Inside a centrifuge's housing, a lock solenoid and a lid switch must hang under the deck, at fixed places to each other.

Zero is the deck's underside (z), the solenoid's left side (x) and the face its bolt leaves (y); x right, y back, in mm.

- Solenoid: x 0 to 22, y −42 to 0, centred on z −17; M3 threads in its left side at y −37 and −22.
- Hand-release pin: 3 in diameter, sticks out left to x −25 at z −17 and slides from y −5 to −12.5.
- Lid switch: right of x 0, fixed by M3 screws from the right at y −39.1, z −36.1 and y −16.9, z −46.4.
- Deck: starts at y −10, with M4 studs pointing down at x −14, y 7 and 23. In front of it a plastic cover reaches down to z −1.5.
- Lid strike: passes 2 right of x 0, behind the solenoid.
- Housing wall: x −30.5.

A tug on the locked lid lifts the bolt with 37 N at x 11. The place is dry. Quantity: 1,000 yearly.

Solenoid and switch both have a flat side at x 0, so one upright plate can carry them and fix their heights to each other. I laser it from 2 mm galvanised sheet and bend it once; in a dry housing the zinc needs no paint.

All of the bracket lies left of x 0, so the strike passes freely. The top flange points left, 23 mm wide and 38 mm long, and hangs on the two studs. It starts at y −8, just behind the deck's front edge. Further forward the plate's top drops to z −6, which leaves 4.5 mm under the plastic cover.

The solenoid's screws pass through 3.4 mm holes. The switch's holes are tapped M3 in the plate, so they need no nuts. A slot 5 × 12.5 mm gives the release pin 1 mm all round over its whole stroke.

The bolt pulls 12 mm from the middle of the plate. Just below the flange that gives 37 × 12 / (38 × 2²/6) = 18 MPa, little for this steel.

The part in build123d (millimetres):

```python
"""Latch bracket, drawn where it sits in the machine: the brief's zero is at x -143, y 80, z 244.5 here, and the axes point the same way."""

from math import radians, tan
from build123d import *

TOP = 246
SHEET = 1.5
BROW_Y = 70
CLEAR_M3 = 3.4
CLEAR_M4 = 4.5
STRIKE_X = -132
STRIKE_Y = 86
STRIKE_TIP = 212.5
STRIKE_T = 2
LATCH_SPAN = (34, 110)
SOLENOID_SIZE = (22, 42, 18)
SOLENOID_Y = 80
BOLT_Z = 227.5
BOLT_STROKE = 7.5
LATCH_T, LATCH_X = 2, STRIKE_X - SOLENOID_SIZE[0] / 2
LATCH_STUDS, SOLENOID_SCREWS = [(LATCH_X - 14, y) for y in (87, 103)], (SOLENOID_Y - 37, SOLENOID_Y - 22)
RELEASE_PIN, RELEASE_Y = (3, 40), SOLENOID_Y - 5  # without power, a screwdriver slides it forward through a slot in the left side
LEVER_HINGE = (-11.5, 8.2, 5.15)
LEVER_TOP = 0.9
LEVER_ANGLE = 0.2
SENSOR_Y = 52
SENSOR_Z = STRIKE_TIP - LEVER_HINGE[1] - LEVER_TOP - (STRIKE_Y + STRIKE_T / 2 - SENSOR_Y - LEVER_HINGE[0]) * tan(radians(LEVER_ANGLE))
SENSOR_SCREWS = [(SENSOR_Y + s * 11.1, SENSOR_Z - s * 5.15) for s in (-1, 1)]  # microswitch V3
LATCH_LINE = [(LATCH_X - LATCH_T / 2, 192), (LATCH_X - LATCH_T / 2, TOP - SHEET - LATCH_T / 2), (LATCH_X - 23, TOP - SHEET - LATCH_T / 2)]
UP = (Align.CENTER, Align.CENTER, Align.MIN)


def folded(line, thickness, radius, plane):
    """The section of a folded sheet about its centre line."""
    with BuildSketch(plane) as section:
        with BuildLine():
            FilletPolyline(line, radius=radius + thickness / 2)
        trace(line_width=thickness)
    return section.sketch


with BuildPart() as bracket:
    extrude(folded(LATCH_LINE, LATCH_T, LATCH_T, Plane.XZ.offset(-LATCH_SPAN[0])), amount=LATCH_SPAN[1] - LATCH_SPAN[0], dir=(0, 1, 0))
    with Locations((LATCH_X, 0, TOP - SHEET - 2 * LATCH_T - 2)):  # passes under the plastic cover
        Box(60, 2 * (BROW_Y + 2), 10, align=UP, mode=Mode.SUBTRACT)
    with Locations([(x, y, TOP) for x, y in LATCH_STUDS]):
        Hole(CLEAR_M4 / 2)
    with BuildSketch(Plane.YZ.offset(LATCH_X)):
        with Locations([(y, BOLT_Z) for y in SOLENOID_SCREWS]):
            Circle(CLEAR_M3 / 2)
        with Locations((RELEASE_Y - BOLT_STROKE / 2, BOLT_Z)):
            SlotCenterToCenter(BOLT_STROKE, RELEASE_PIN[0] + 2)
        with Locations(SENSOR_SCREWS):
            Circle(1.5)  # M3
    extrude(amount=-LATCH_T, mode=Mode.SUBTRACT)

result = bracket.part
```
